- The fixed half of an oven door's latch. The user pushes the door to within 5 mm of shut; the turning bolt and this piece must draw in the rest and hold it.
- Datum: the cabinet's front face, the shut door's edge, and the height of the latch's axis.
- Bolt: a bronze rod, 12 mm in diameter. It hangs down when open and swings up through 90° to lie level.
- At rest its centre line is 40 mm in front of the cabinet, and its end is 23 mm past the door's edge.
- The latch's axis is 21 mm inside the door's edge.
- Beside the door, 36 mm of cabinet front is free before the control panel begins.
- Fixing: two M5 clinch nuts behind the cabinet's front, 23 mm past the door's edge, 14 mm above and 14 mm below the latch's axis.
- Pull away from the cabinet: 70 N from the door's springs, and 95 N more when somebody tugs the shut door.
- The bolt must not creep back under vibration. 600 a year.

The bolt comes from below, so the keeper is a hook that opens downward. It is 3 mm stainless 304, laser cut and folded once. The bolt rubs on the cut edge, where a coating would soon wear off.

The hook stands 3 mm past the door's edge. Its throat starts with a ramp that moves 6 mm toward the cabinet over 19 mm of height, enough for the 5 mm asked. The ramp ends in a short upright flat at the height of the latch's axis. There the door's pull has no part that turns the bolt back. The throat is 15 mm wide at the flat, and its roof leaves 1 mm over the bolt.

The foot runs 29 mm sideways on the cabinet, within the free strip, with two 5.5 mm holes. With 165 N on the hook, the foot bends most at the holes: 165 × 18.5 mm over 37 x 3 mm is about 55 MPa.

The model, in CadQuery:

```python
"""Latch keeper. A hook on the cabinet's front: the ramp draws the door in, and the bolt comes to rest on a flat.

x = 0 is the cabinet's front face, and the hook stands out toward -x. y = 0 is the hook's face toward the door,
3 mm past the shut door's edge; the foot runs toward -y. z = 0 is the height of the latch's axis.
"""

import cadquery as cq

CAB_H = 553
FOOT_H = 15
MID_Z = FOOT_H + CAB_H / 2
CLOSE_HOLE = {5: 5.5, 6: 7, 8: 8.2}
PARTITION_Y = 168
PARTITION_SCREW_Y = PARTITION_Y - 15
DOOR_X = -26
DOOR_W = 450
AXIS_Y = 401
ROSE_T = 4
HUB_X = DOOR_X - ROSE_T
BOLT_AT = 10
BOLT_D = 12
KEEPER_T, KEEPER_Y, KEEPER_H, KEEPER_FOOT, KEEPER_RAMP = 3, AXIS_Y - DOOR_W / 2 - 3, 48, 29, 6
KEEPER_SCREWS = [(PARTITION_SCREW_Y, MID_Z + s * 14) for s in (-1, 1)]

flank, h = HUB_X - BOLT_AT - BOLT_D / 2, KEEPER_H / 2
tip, roof = flank - 13, BOLT_D / 2 + 1
bend = 4

section = [
    (0, -KEEPER_FOOT),
    (0, 0),
    (tip, 0),
    (tip, -KEEPER_T),
    (-KEEPER_T, -KEEPER_T),
    (-KEEPER_T, -KEEPER_FOOT),
]
part = (
    cq.Workplane("XY", origin=(0, 0, -h))
    .polyline(section)
    .close()
    .extrude(KEEPER_H)
    .edges("|Z")
    .edges(cq.selectors.NearestToPointSelector((-KEEPER_T, -KEEPER_T, 0)))
    .fillet(bend)
    .edges("|Z")
    .edges(cq.selectors.NearestToPointSelector((0, 0, 0)))
    .fillet(bend + KEEPER_T)
    .edges("|Y and <X")
    .fillet(5)
)

throat = (
    cq.Workplane("XZ")
    .polyline([
        (flank - KEEPER_RAMP, -h),
        (flank + BOLT_D + 3, -h),
        (flank + BOLT_D + 3, roof),
        (flank, roof),
        (flank, -5),
    ])
    .close()
    .extrude(KEEPER_T)
    .edges("|Y and >Z")
    .fillet(5)
    .edges("|Y")
    .edges(cq.selectors.NearestToPointSelector((flank, -KEEPER_T / 2, -5)))
    .fillet(10)
)

screw_holes = (
    cq.Workplane("YZ")
    .pushPoints([(y - KEEPER_Y, z - MID_Z) for y, z in KEEPER_SCREWS])
    .circle(CLOSE_HOLE[5] / 2)
    .extrude(-4)
)

result = part.cut(throat).cut(screw_holes)
```
